Design the cross wall that carries the folding drive of a sushi machine. x runs from the centre plane, y back from the nose, z up from the stand.

- Front face at y = 175; it also stops a crumb tray, 211 wide, between z = 22 and 32.
- Side frames: inner faces x = ±124, holes for M4 at y = 194, z = 60 and 98.
- Gearmotor behind: axis x = 12, z = 72, pilot 24, four M4 on a 70 circle, on the diagonals. Its 18 mm shaft must fill a crank lying 4 to 12 mm in front of the wall.
- Two lift guides in front: M4 screws at x = ±56, z = 56 and 104.
- M5 x 0.5 sensor at x = 36.5, z = 37.5.
- Base plate top z = 22, its upturned edges to z = 43 at x = ±120 to 124; floor above at z = 110.5.

The motor gives 3.1 N m, and the lift 180 N. Damp. 500 a year.

The shaft sets the limit: 18 mm less the crank's far face at 12 leaves at most 6 mm for the wall. I choose 4 mm stainless 304, laser cut and folded. It leaves 2 mm of shaft to spare and gives an M4 thread nearly six turns, so guides and frames screw straight into it without nuts.

Both ends fold back into flanges whose outer faces lie at x = ±124. They reach y = 201, which puts the frame screws at 194 well inside the metal.

The sides stop at z = 47, 4 mm above the base's upturned edges. Between x = ±103.7 the wall runs on down to z = 23, to stop the tray. The top ends at z = 110, half a millimetre under the floor.

The motor's pilot hole is 24.2 mm and its screw holes are 4.5. The core holes for the guides' threads are laser cut in the same pass as the pilot hole, and this lines the guides up with the motor's axis. The taps only follow these holes, so they need no jig.

The part in CadQuery (millimetres):

```python
"""Well wall."""

import math
import cadquery as cq


def polar(centre, distance, angle):
    return centre[0] + distance * math.cos(math.radians(angle)), centre[1] + distance * math.sin(math.radians(angle))


BAY = 124
FOOT_H = 20
BASE_T = 2
PLATE_T = 4
BASE_TOP = FOOT_H + BASE_T
WELL_Y, WELL_LOW, WELL_SCREWS, FLOOR_Z = 175, 47, [(194, 60), (194, 98)], 110.5
TRAY_W = 211.4
SMALL = dict(bolts=70, pilot=24)
FOLD_MOTOR = (12, 72)
YOKE_LOW = 36
SLIDEWAY_X = 44
SLIDEWAY_L = 88
SLIDEWAY_HOLE = 12
SLIDEWAY_SCREWS = [-24, 24]
FOLD_SENSOR = (36.5, 37.5)

SLIDEWAY_Z = YOKE_LOW + SLIDEWAY_L / 2
SLIDEWAY_SPOTS = [(s * (SLIDEWAY_X + SLIDEWAY_HOLE), SLIDEWAY_Z + z) for s in (-1, 1) for z in SLIDEWAY_SCREWS]

x, back, apron = BAY - 2 * PLATE_T, WELL_Y + PLATE_T, TRAY_W / 2 - 2

plate = (
    cq.Workplane("XZ", origin=(0, back, 0))
    .polyline([
        (-x, FLOOR_Z - 0.5), (-x, WELL_LOW), (-apron, WELL_LOW), (-apron, BASE_TOP + 1),
        (apron, BASE_TOP + 1), (apron, WELL_LOW), (x, WELL_LOW), (x, FLOOR_Z - 0.5),
    ])
    .close()
    .extrude(PLATE_T)
    .edges("|Y")
    .filter(lambda e: abs(e.Center().x) < x - 1)
    .fillet(3)
)

bend = (x, back + PLATE_T)
tip = bend[1] + 18
flange = (
    cq.Workplane("XY", origin=(0, 0, WELL_LOW))
    .moveTo(x, back)
    .threePointArc(polar(bend, PLATE_T, -45), (x + PLATE_T, bend[1]))
    .lineTo(x + PLATE_T, tip)
    .lineTo(BAY, tip)
    .lineTo(BAY, bend[1])
    .threePointArc(polar(bend, 2 * PLATE_T, -45), (x, WELL_Y))
    .close()
    .extrude(FLOOR_Z - 4 - WELL_LOW)
)

wall = plate.union(flange).union(flange.mirror("YZ"))

wall = (
    wall.copyWorkplane(cq.Workplane("YZ", origin=(BAY, 0, 0)))
    .pushPoints(WELL_SCREWS)
    .hole(4)
)

wall = (
    wall.copyWorkplane(cq.Workplane("XZ", origin=(0, WELL_Y, 0)))
    .pushPoints([FOLD_MOTOR])
    .hole(SMALL["pilot"] + 0.2)
    .pushPoints([polar(FOLD_MOTOR, SMALL["bolts"] / 2, a) for a in (45, 135, 225, 315)])
    .hole(4.5)
    .pushPoints(SLIDEWAY_SPOTS)
    .hole(4)
    .pushPoints([FOLD_SENSOR])
    .hole(5)
)

result = wall
```
